Hold a short mast upright on top of a survey drone. The mast carries the satellite receiver, which also contains the compass.

- Datum: top face of a 2 mm laminate plate, on the mast's axis.
- Plate: three 3.2 mm holes at radius 10.2 mm, 120° apart, reached from below.
- Mast: laminate tube, 15 mm outside, 12 mm bore, 83 mm long, standing on the plate.
- Receiver and its seat: about 60 g, centred 93 mm up. The seat begins at 64 mm.
- A circuit board surrounds the foot from 4 to 5.6 mm up, with a 27 mm hole.
- Load: 2 g in any direction, with constant vibration.
- The compass must not be disturbed.
- Outdoors; 100 a year.

The compass rules out steel, so the foot is turned from aluminium 6061-T6.

The load is slight: 60 g at 2 g is 1.2 N, or 0.11 N m at the plate. Stiffness and a sound glue joint matter more. The foot is therefore 37 mm tall and gives π × 15 × 37 = 1,740 mm² of bond. Its bore is 15.1 mm, which leaves 0.05 mm of glue all round. The mast passes through to the plate, so its height needs no setting.

The base is 26 mm across, 0.5 mm clear of the circuit board. Three M3 threads, 6.8 mm deep, fit in its 9 mm of full thickness, with 1.15 mm of metal to the bore and 1.3 mm to the outside.

Above that the body narrows to 19 mm, which saves weight where there are no screws. A 26 mm collar finishes the top, with a small lead-in for the mast.

CAD program (FreeCAD, mm):

```python
"""Mast foot."""

import FreeCAD as App
import Part
from FreeCAD import Vector
from math import cos, radians, sin

PITCH = {2.5: 0.45, 3: 0.5, 4: 0.7, 5: 0.8, 6: 0.75}
MAST = 15
MAST_FOOT, MAST_FOOT_H, MAST_WAIST, MAST_SCREW, MAST_THREAD = 26, 37, 19, 10.2, 6.8


def polar(r, angle):
    return r * cos(radians(angle)), r * sin(radians(angle))


def drill(body, places, d, depth):
    """Holes that run up from each place."""
    for place in places:
        body = body.cut(Part.makeCylinder(d / 2, depth, place))
    return body


def tap(body, places, d, depth):
    """Blind threads, with the core hole that runs on past them."""
    body = drill(body, places, d, depth)
    return drill(body, places, d - PITCH[d], depth + 2 * PITCH[d])


def spun(points):
    """A round piece from its half section, as (radius, z)."""
    corners = [Vector(r, 0, z) for r, z in points]
    section = Part.Face(Part.makePolygon(corners + corners[:1]))
    return section.revolve(Vector(0, 0, 0), Vector(0, 0, 1), 360)


MAST_SCREWS = [polar(MAST_SCREW, a) for a in (0, 120, 240)]


def mast_foot_section():
    r, waist, bore = MAST_FOOT / 2, MAST_WAIST / 2, MAST / 2 + 0.05
    return [(bore, 0), (r, 0), (r, 9), (waist, 12.5), (waist, MAST_FOOT_H - 6.5), (r, MAST_FOOT_H - 3), (r, MAST_FOOT_H - 0.8), (r - 0.8, MAST_FOOT_H), (bore + 0.4, MAST_FOOT_H), (bore, MAST_FOOT_H - 0.4)]


def make_mast_foot():
    foot = spun(mast_foot_section())
    return tap(foot, [Vector(x, y, 0) for x, y in MAST_SCREWS], 3, MAST_THREAD)


result = make_mast_foot()
Part.show(result)
```
